We need the deck over a satellite's tank bay. Datum: long axis, within a 100 mm square.

Below lies an insulating ring, open 76 square. Parts under it take M2.5 screws from above, 44 out on ±x and ±y; the +x part has a 2 mm dowel at (47.8, 2.3). A socket hangs on M2 screws at (48, -8.5) and (48, -25.5). Tank bosses, 9 across, rise at (±24, ±24); through O-rings round them each tank pushes up with 82 N at launch.

Above: a gas block with M2.5 threads at (-12, -7) and (12, 7), from which a 7 mm valve and 5 mm fittings at y = ±8 hang through the deck; an M6 connector at (-25, 0). On every side an arm hinge takes M2 screws 37 out, ±17.5 along, and an M2 stop screw 46.8 out, 24 to the right seen from outside. Corner feet fill 40.5 to 49.5 in x and y.

Two a year.

Most of the neighbours bolt to this plate, so it is one piece of 6061-T6, 3.5 thick. That gives an M2 screw up to 1.75 diameters of thread and takes a countersunk M2.5 head with about 2 mm of metal under it.

Four tanks push up with 328 N together. The corner feet reach over the deck and hold it down. With a generous lever of 20 mm to them, the middle section, less a 24 mm slot and two screw heads of 5.6, would see 164 × 20 / (64.8 × 3.5² / 6) = 25 MPa.

The corners are notched at 40.3, which leaves 0.2 mm to the feet. A round relief in each notch takes the cutter's radius away from the foot's sharp corner. A slot of 24 × 10 lets the valve and both fittings hang through in one opening. The boss holes are 9.1.

Deck screws are sunk from above and the gas block's from below, so both faces stay flat. The dowel hole is 2.02, a sliding fit. The plate is milled from above, faced to thickness and countersunk from below.

The model, in CadQuery:

```python
"""Upper deck."""

import cadquery as cq

HALF = 50  # CubeSat Design Specification: 100 across the rails
JACK_DOWEL = (47.8, 2.3)
SERVICE_AT = (48, -17)
SERVICE_SCREW = 8.5
DOWEL_SLIP = 2.02
TANK_AT = 24
TANK_BOSS = 9
UPPER_DECK_T = 3.5
DECK_NOTCH = 40.3
CUSP = 44
DECK_SLOT = (24, 10)
SOCKET_X = -25
MANIFOLD_SCREWS = [(-12, -7), (12, 7)]
SOCKET_THREAD = 6
ROOT_Y = 43
ROOT_SCREW = (17.5, 6)
STOP_SCREW_AT = (24, ROOT_Y + 3.8)
CLEAR = {2: 2.2, 2.5: 2.7, 3: 3.2}
SINK = 2.24  # ISO 10642: head over thread diameter


def corners(distance):
    return [(sx * distance, sy * distance) for sx, sy in ((-1, -1), (1, -1), (1, 1), (-1, 1))]


def both(u, *rest):
    return [(-u, *rest), (u, *rest)]


def four_sides(points):
    return [p for x, y in points for p in ((x, y), (-y, x), (-x, -y), (y, -x))]


def service_screws():
    return [(SERVICE_AT[0], SERVICE_AT[1] + u) for u, in both(SERVICE_SCREW)]


side_screws = both(ROOT_SCREW[0], ROOT_SCREW[1] - ROOT_Y) + [(STOP_SCREW_AT[0], -STOP_SCREW_AT[1])]

deck = (
    cq.Workplane("XY")
    .rect(2 * HALF, 2 * DECK_NOTCH)
    .extrude(UPPER_DECK_T)
    .union(cq.Workplane("XY").rect(2 * DECK_NOTCH, 2 * HALF).extrude(UPPER_DECK_T))
)
deck = (
    deck.faces(">Z")
    .workplane(origin=(0, 0, 0))
    .slot2D(*DECK_SLOT, angle=90)
    .cutThruAll()
    .pushPoints(corners(DECK_NOTCH + 0.7))  # reliefs for the feet's corners
    .hole(2 * 1.6)
    .pushPoints(corners(TANK_AT))
    .hole(TANK_BOSS + 0.1)
    .pushPoints([(SOCKET_X, 0)])
    .hole(SOCKET_THREAD + 0.2)
    .pushPoints([JACK_DOWEL])
    .hole(DOWEL_SLIP)
    .pushPoints(service_screws() + four_sides(side_screws))
    .hole(2)
    .polarArray(CUSP, 0, 360, 4)
    .cskHole(CLEAR[2.5], SINK * 2.5, 90)
)
# the manifold's screws are sunk from below, where the workplane's y is reversed
deck = (
    deck.faces("<Z")
    .workplane(origin=(0, 0, 0))
    .pushPoints([(x, -y) for x, y in MANIFOLD_SCREWS])
    .cskHole(CLEAR[2.5], SINK * 2.5, 90)
)

result = deck
```
